The lift screw of a small robot needs a foot that turns it, carries its weight and centres it. All heights are above the base plate, which is 3 mm thick.

Below is a polyamide bush set in the plate: bore 5 mm, flange 10 mm across with its top at 0.5 mm, lower end flush with the plate's underside. Above is the screw's hollow end, starting at 6.0 mm. Its bore is 14.4 mm at the mouth and narrows by 0.6 degrees a side. Two opposite keys, 2 mm wide at the mouth, reach in to 5.8 mm from the axis.

Beside it, 29 mm away, runs the driving gear: 34 teeth, module 1, 20 degrees, thinned by 0.15 mm, standing from 0.5 to 4.3 mm.

The screw presses down with about 6 N and takes up to 0.05 N m, in either direction, at 125 rpm. Indoors, no grease. 50,000 a year.

One moulding does all three jobs. It runs dry on polyamide under load, so it is acetal.

The centre distance leaves 24 teeth for this gear, thinned by 0.15 mm like its mate. They are 5.5 mm tall and fill the space from the bush's flange to the screw, so the driver's teeth mesh over their full width.

A central collar, 8.8 mm across, stands on the flange. Its contact area is about 41 mm², so 6 N presses with only 0.15 MPa. Below it a 4.8 mm pivot, 3.5 mm long, runs in the bush with 0.2 mm of play and ends flush with the plate.

Upward, a 7 mm plug follows the screw's tapered bore, 0.03 mm larger all round, and has grooves for the two keys. The keys carry the torque, so the press fit only has to hold the pieces together. The plug is hollow and the gear's underside is recessed, which leaves a 2.2 mm web and no thick lump to sink.

CAD program (FreeCAD, mm):

```python
"""Screw gear. Foot of the screw: its teeth stand on z = -FOOT_H, round a thrust collar and a pivot that run in the foot bush.
z = 0 is the screw's lower end, 6.0 mm above the base plate."""

import FreeCAD as App
import Part
from FreeCAD import Vector
from math import acos, cos, degrees, pi, radians, sin, sqrt, tan

DRAFT, LEAD_IN = 0.6, 0.4
SLOPE = tan(radians(DRAFT))
PLY = 3
SCREW_BORE = 14.4
SEAT_L = 7
KEY_W = 2
KEY_R = 5.8
MODULE = 1
SCREW_TEETH = 24
BACKLASH = 0.3
THRUST = 0.5
FOOT_H = 5.5
JOURNAL_PLAY = 0.2
BUSH_BORE = 5
PIVOT_D = BUSH_BORE - JOURNAL_PLAY


def polar(r, angle):
    return Vector(r * cos(radians(angle)), r * sin(radians(angle)), 0)


def gear_outline(teeth):
    """Involute teeth of 20 degrees, the first on +x."""
    pitch = MODULE * teeth / 2
    base, root, tip = pitch * cos(radians(20)), pitch - 1.25 * MODULE, pitch + MODULE
    involute = lambda r: tan(acos(base / r)) - acos(base / r)
    half = lambda r: degrees((pi * MODULE - BACKLASH) / (4 * pitch) + involute(pitch) - involute(max(r, base)))
    radii = (root, (pitch + max(root, base)) / 2, tip)
    edges = []
    for k in range(teeth):
        a = 360 * k / teeth
        edges += [
            Part.Arc(*[polar(r, a - half(r)) for r in radii]).toShape(),
            Part.LineSegment(polar(tip, a - half(tip)), polar(tip, a + half(tip))).toShape(),
            Part.Arc(*[polar(r, a + half(r)) for r in reversed(radii)]).toShape(),
            Part.LineSegment(polar(root, a + half(root)), polar(root, a + 360 / teeth - half(root))).toShape(),
        ]
    return Part.Face(Part.Wire(edges))


def keyed_bore(depth, tight=0.0):
    """The screw's bore at that depth from its foot: round, with a key on +y and -y."""
    r = SCREW_BORE / 2 - depth * SLOPE + tight
    key = KEY_R - depth * SLOPE
    w = KEY_W / 2 + depth * SLOPE
    y = sqrt(r * r - w * w)
    point = lambda px, py: Vector(px, py, depth)
    line = lambda p, q: Part.LineSegment(p, q).toShape()
    return Part.Wire([
        Part.Arc(point(w, -y), point(r, 0), point(w, y)).toShape(),
        line(point(w, y), point(w, key)),
        line(point(w, key), point(-w, key)),
        line(point(-w, key), point(-w, y)),
        Part.Arc(point(-w, y), point(-r, 0), point(-w, -y)).toShape(),
        line(point(-w, -y), point(-w, -key)),
        line(point(-w, -key), point(w, -key)),
        line(point(w, -key), point(w, -y)),
    ])


def screw_plug():
    """Keys into the screw's foot from z = 0 upward."""
    sections = [keyed_bore(z, tight) for z, tight in ((0, 0.03), (SEAT_L - 2 * LEAD_IN, 0.03), (SEAT_L, -LEAD_IN))]
    return Part.makeLoft(sections, True, True)


gear = gear_outline(SCREW_TEETH).extrude(Vector(0, 0, -FOOT_H))
gear = gear.fuse(screw_plug()).removeSplitter()
gear = gear.cut(Part.makeCone(8.8, 8.7, FOOT_H - 2.2, Vector(0, 0, -FOOT_H)))

collar = Part.makeCone(4.4, 4.5, FOOT_H - 2.2, Vector(0, 0, -FOOT_H))
pivot = Part.makeCone(PIVOT_D / 2 - (THRUST + PLY) * SLOPE, PIVOT_D / 2, THRUST + PLY,
                      Vector(0, 0, -FOOT_H - THRUST - PLY))
pivot = pivot.makeChamfer(0.5, [min(pivot.Edges, key=lambda e: e.CenterOfMass.z)])
gear = gear.fuse(collar).fuse(pivot).removeSplitter()

gear = gear.cut(Part.makeCone(4.3, 4.4, SEAT_L))
gear = gear.cut(Part.makeCone(2.2, 2.3, FOOT_H - 1.6, Vector(0, 0, 1.6 - FOOT_H)))
gear = gear.cut(Part.makeCone(0.9, 1.1, FOOT_H + PLY / 2, Vector(0, 0, -FOOT_H - PLY / 2)))

result = gear.removeSplitter()
Part.show(result)
```
